The lower front cover of a robot's conveyor head, 600 mm wide and in plain view, 1,000 a year. Count x from the middle, y up from the underside and z outward from the steel wall behind. The underside rises 15 mm between x = 225 and 300. The steel wall has two windows, at |x| = 46 to 166 and y = 23 to 73, and below y = 11 it is cut away or bent inward for |x| under 221. There the edge of a 5 mm aluminium floor, y = 0 to 5, stands 0.5 mm behind the wall's face, with a gap for cables at |x| below 16. A second cover adjoins above: the seam lies at y = 48 for |x| below 127 and at y = 78 beyond 186, and 3 mm thick straps, 26 mm wide, cross it on the wall at x = ±184. Mounting blocks end at z = 20, with M4 threads at x = ±225, y = 43 and 63. The cover carries a 22 mm emergency stop button, 26 mm deep behind its flange and 24 mm high, that people hit with the palm. Nothing may pass z = 60. A belt adjuster at x = 275, y = 48.5, z = 11 needs a key from the side.

The shape is a shallow tray with many details, and it is seen, so I mould it in ABS with an even 2.5 mm wall and draft on its sides. The side walls reach back to the plane of the steel wall. The upper one passes a blow on the button into the steel between the two windows; the lower one gives by 0.5 mm and then rests on the floor's edge.

The face lies at z = 27, which would leave the button's body 1 mm. A round boss raises the button by 5 mm. Its head then ends at z = 56, inside the limit. The hole is 22.5 mm.

Over each block an oval recess, 4.5 mm deep, brings the wall down onto the block and hides the screw heads. ABS shrinks by about 0.5 %, which is 2.2 mm over the 450 mm between the screws, so the mould is cut larger by that much. Holes of 5 mm for M4 absorb the scatter, up to 0.5 mm either way at each screw. Notches at the seam let the straps through.

The ends are bevelled, and a window 18 mm high in the bevel admits the key. The other end has a matching window.

CAD program (CadQuery, mm):

```python
"""Front fascia. z = 0 is the inner face of the steel wall (the side plate), so each z here is 3 more than in the brief."""

import cadquery as cq

DRAFT = 1
SEAM = 0.3
COVER_HOLE = 5  # for M4, with room for scatter in the mouldings' shrinkage
BELT_TOP = 1000
HEAD_W = 600
HEAD_Z = 917
HEAD_H = 110
HEAD_INNER = 217  # middle to the side plates
HEAD_CHIN = (225, 15)  # where the underside starts to rise, and by how much
HEAD_CORNER = 16
PLATE_T = 3
FACE_Z = 30
FACE_WALL = 2.5
FACE_EDGE = 3
FACE_BEVEL = (19, 17)
DIP = ((127, 48), (186, 78))  # the seam between fascia and cap
RECESS_AT = (225, 53)
RECESS = (38, 19)
RECESS_SCREWS = 20
BLOCK = (20, 36)
KEY_WINDOW = (11, 18)
STOP_Y = 25
STOP_BOSS = (43, 5)
STOP_HOLE = 22.5  # 22 mm panel device
STRAP = (26, 68, 3)
STRAP_AT = (184, 68)
BELT_T = 2
IDLER_D = 65  # stock tube
IDLER_Z = BELT_TOP - BELT_T - IDLER_D / 2
JACK_Y = 231
SIDES = (1, -1)
QUARTERS = ((1, 1), (-1, 1), (-1, -1), (1, -1))


def four(x, y):
    return [(i * x, j * y) for i, j in QUARTERS]


def outline(corners):
    """A sketch through corners (x, y) or (x, y, radius), counterclockwise."""
    sketch = cq.Sketch().polygon([c[:2] for c in [*corners, corners[0]]])
    for x, y, radius in (c for c in corners if len(c) == 3):
        sketch = sketch.reset().vertices(cq.NearestToPointSelector((x, y, 0))).fillet(radius)
    return sketch.reset()


def mirrored(half):
    """The corners of one half, and those of the other one."""
    return [*half, *((-c[0], *c[1:]) for c in half[::-1])]


def beside(line, distance):
    """The line through these corners, moved to its left."""
    ways = [(cq.Vector(*b) - cq.Vector(*a)).normalized() for a, b in zip(line, line[1:])]
    lefts = [cq.Vector(-w.y, w.x) for w in ways]
    moves = [(a + b) * (distance / (1 + a.dot(b))) for a, b in zip([lefts[0], *lefts], [*lefts, lefts[-1]])]
    return [(c[0] + m.x, c[1] + m.y) for c, m in zip(line, moves)]


FASCIA_SCREWS = [(x, RECESS_AT[1] + y) for x, y in four(RECESS_AT[0], RECESS_SCREWS / 2)]
STRAPS = [(s * STRAP_AT[0], STRAP_AT[1]) for s in SIDES]


def head_outline(inset):
    edge = beside([(0, 0), (HEAD_CHIN[0], 0), (HEAD_W / 2, HEAD_CHIN[1]), (HEAD_W / 2, HEAD_H), (0, HEAD_H)], inset)
    return outline(mirrored([(*p, r - inset) for p, r in zip(edge[1:], (60, 10, HEAD_CORNER))]))


def face_body(inset):
    """The body of a fascia."""
    bevel = beside([(HEAD_W / 2 + FACE_BEVEL[0], FACE_Z - 2 * FACE_BEVEL[1]), (HEAD_W / 2 - FACE_BEVEL[0], FACE_Z), (0, FACE_Z)], inset)
    seam = beside(mirrored([(HEAD_W, DIP[1][1]), DIP[1], DIP[0]]), inset + SEAM / 2)
    profile = outline(mirrored([bevel[0], (*bevel[1], 8 - inset)]))
    below = outline([seam[0], *[(*p, 6) for p in seam[1:-1]], seam[-1], (-HEAD_W, -HEAD_H), (HEAD_W, -HEAD_H)])
    base = cq.Workplane("XY", origin=(0, 0, PLATE_T))
    return (
        base.placeSketch(head_outline(inset))
        .extrude(FACE_Z, taper=DRAFT)
        .intersect(cq.Workplane("XZ").placeSketch(profile).extrude(2 * HEAD_H, both=True))
        # the upper edges of the walls
        .faces()
        .filter(lambda f: abs(f.normalAt().z) < 0.1)
        .edges()
        .filter(lambda e: e.BoundingBox().zmin > PLATE_T + 1)
        .fillet(max(FACE_EDGE - inset, 1))
        .intersect(cq.Workplane("XY", origin=(0, 0, PLATE_T)).placeSketch(below).extrude(FACE_Z, taper=0.6))
    )


def key_windows():
    """The windows through which a key reaches the front jack screw, which tracks the belt."""
    windows = (
        cq.Sketch()
        .push([(s * (HEAD_W / 2 - KEY_WINDOW[0] + 10), IDLER_Z - HEAD_Z + 3) for s in SIDES])
        .rect(20, KEY_WINDOW[1])
        .reset()
        .vertices()
        .fillet(3)
        .reset()
    )
    return cq.Workplane("XY", origin=(0, 0, JACK_Y - HEAD_INNER - 3.2)).placeSketch(windows).extrude(FACE_Z, taper=-DRAFT)


def recesses(wall):
    """The oval recesses for the fascia's screws, with a wall this thick."""
    top, floor = FACE_Z - 0.4 * wall, PLATE_T + BLOCK[0] + FACE_WALL - wall
    return (
        cq.Workplane(cq.Plane((0, 0, top), (0, 1, 0), (0, 0, -1)))
        .pushPoints([(RECESS_AT[1], s * RECESS_AT[0]) for s in SIDES])
        .slot2D(RECESS[0] + 2 * wall, RECESS[1] + 2 * wall)
        .extrude(top - floor, taper=35)
    )


def strap_ways():
    """Notches in the walls along the seam, through which the guard cap's straps pass"""
    return cq.Workplane("XY").pushPoints(STRAPS).rect(STRAP[0] + 3, STRAP[1] / 2).extrude(PLATE_T + STRAP[2] + SEAM, taper=3)


def make_rear_fascia():
    screw_holes = cq.Workplane("XY", origin=(0, 0, FACE_Z)).pushPoints(FASCIA_SCREWS).circle(COVER_HOLE / 2).extrude(-10)
    return (
        face_body(0)
        .cut(face_body(FACE_WALL))
        .cut(strap_ways())
        .union(recesses(FACE_WALL))
        .cut(recesses(0))
        .cut(screw_holes)
    )


def stop_boss(inset):
    return cq.Solid.makeCone(
        STOP_BOSS[0] / 2 + 0.3 - inset,
        STOP_BOSS[0] / 2 - 0.9 - inset,
        STOP_BOSS[1] + FACE_WALL - inset,
        cq.Vector(0, STOP_Y, FACE_Z - FACE_WALL),
        cq.Vector(0, 0, 1),
    )


stop_hole = cq.Workplane("XY", origin=(0, STOP_Y, FACE_Z + STOP_BOSS[1])).circle(STOP_HOLE / 2).extrude(-5)

result = (
    make_rear_fascia()
    .cut(key_windows())
    .union(stop_boss(0))
    .cut(stop_boss(FACE_WALL))
    .cut(stop_hole)
)
```
